Design the link between a 10 mm piston rod and the tool plate of an air slide. Zero is the plane where the plate rests on the link; forward is toward the tool.

- Plate: 4.5 mm thick here, with a 10.5 mm hole that must be centred on the rod. Behind zero its back has a pocket 13.4 mm wide, 15.4 mm high and 2 mm deep, with 3.5 mm corner radii.
- A thin nut, M10 x 1.25 and 5 mm high, clamps the plate with 10 N m. The link itself has to resist that torque.
- The plate's front face is at 10 mm; nothing may pass it.
- Piston rod: its end face is 5 mm behind zero, tapped M6 to 11 mm deep, the first 2 mm bored 6.2 mm.
- Blows of 1,150 N along the axis, both ways.

Dry indoor use; 5,000 pieces a year.

Hexagon bar, 13 mm across flats, gives the shape nearly free. In the plate's pocket the flats hold the nut's torque, and the 3 mm of hexagon behind the plate take a spanner. The part is turned in two chuckings from free-cutting steel and zinc plated. Shoulder and pilot are cut in the same one, so the plate sits square and central.

The pilot is 10.46 mm in diameter and 2.4 mm long. An 8.2 mm relief follows for the threading tool, then the M10 x 1.25 thread, ending 9.1 mm forward. It fills most of the nut and stays 0.9 mm behind the front face.

At 10 N m the nut clamps with about 10 / (0.2 x 0.010) = 5 kN, so a 1,150 N blow can't open the joint. The relief carries 5,000 / 52.8 = 95 N/mm². The M6 shank is 9.5 mm long, with 7.5 mm of it threaded.

The model, in build123d:

```python
"""Rod end. The shoulder for the yoke, which is the tool plate, lies on z = 0. Forward is down: the pilot and M10 x 1.25 lie below the shoulder and the M6 shank above."""

from math import tan, radians
from build123d import *

STROKE = 100
YOKE_GAP = 2  # yoke to housing after the nominal stroke
PLAY = 0.04  # running and slip fits, off the shaft
EDGE = 0.3
M6 = (6, 1, 5)
M10_FINE = (10, 1.25, 8.8)
YOKE_T = 12
RECESS_DEPTH = 5.5
COLLAR_FLATS, COLLAR_L = 13, 5  # the rod end's hexagon: the yoke's shoulder, and its key against the lock nut's torque
PILOT_D, PILOT_L = 10.5, 2.4  # centres the yoke on the rod end
KEY_SEAT_DEPTH = 2
YOKE_X = -(STROKE + YOKE_GAP)
KEY_SEAT_X = YOKE_X - KEY_SEAT_DEPTH
HEX_CHAMFER = 30
LOCK_NUT_X = YOKE_X - YOKE_T + RECESS_DEPTH
STUB_CHAMFER = 0.6
END_IN_NUT = 4.6
END_CHAMFER = 0.8
END_RELIEF_D, END_RELIEF_W = 8.2, 2  # for the threading tool
END_SHANK = 9.5  # M6
END_L = KEY_SEAT_X - LOCK_NUT_X + END_IN_NUT
UP = (Align.CENTER, Align.CENTER, Align.MIN)
DOWN = (Align.CENTER, Align.CENTER, Align.MAX)


def rims(part, d, *heights):
    """The round edges of that diameter at those heights."""
    rounds = part.edges().filter_by(GeomType.CIRCLE)
    return [e for e in rounds if abs(2 * e.radius - d) < 1e-3 and any(abs(e.arc_center.Z - z) < 1e-3 for z in heights)]


def ring(inner, outer, z, width):
    """The section of a ring or groove about Z, to be revolved."""
    with BuildSketch(Plane.XZ) as section:
        with Locations((inner / 2, z)):
            Rectangle((outer - inner) / 2, width, align=Align.MIN)
    return section.sketch


def hexagon(across, height):
    """A length of hexagon on z = 0, its corners chamfered from both faces."""
    reach = across * 0.6
    drop = (reach - across / 2) * tan(radians(HEX_CHAMFER))
    with BuildPart() as block:
        with BuildSketch():
            RegularPolygon(across / 2, 6, major_radius=False)
        extrude(amount=height)
        with BuildSketch(Plane.XZ):
            Polygon((0, 0), (across / 2, 0), (reach, drop), (reach, height - drop), (across / 2, height), (0, height), align=None)
        revolve(axis=Axis.Z, mode=Mode.INTERSECT)
    return block.part


with BuildPart() as end:
    add(hexagon(COLLAR_FLATS, COLLAR_L))
    Cylinder(M6[0] / 2, COLLAR_L + END_SHANK, align=UP)
    Cylinder((PILOT_D - PLAY) / 2, PILOT_L, align=DOWN)
    Cylinder(M10_FINE[0] / 2, END_L, align=DOWN)
    revolve(ring(END_RELIEF_D, PILOT_D, -PILOT_L - END_RELIEF_W, END_RELIEF_W), Axis.Z, mode=Mode.SUBTRACT)
    chamfer(rims(end.part, PILOT_D - PLAY, -PILOT_L), EDGE)
    chamfer(rims(end.part, M10_FINE[0], -END_L), END_CHAMFER)
    chamfer(rims(end.part, M6[0], COLLAR_L + END_SHANK), STUB_CHAMFER)

result = end.part
```
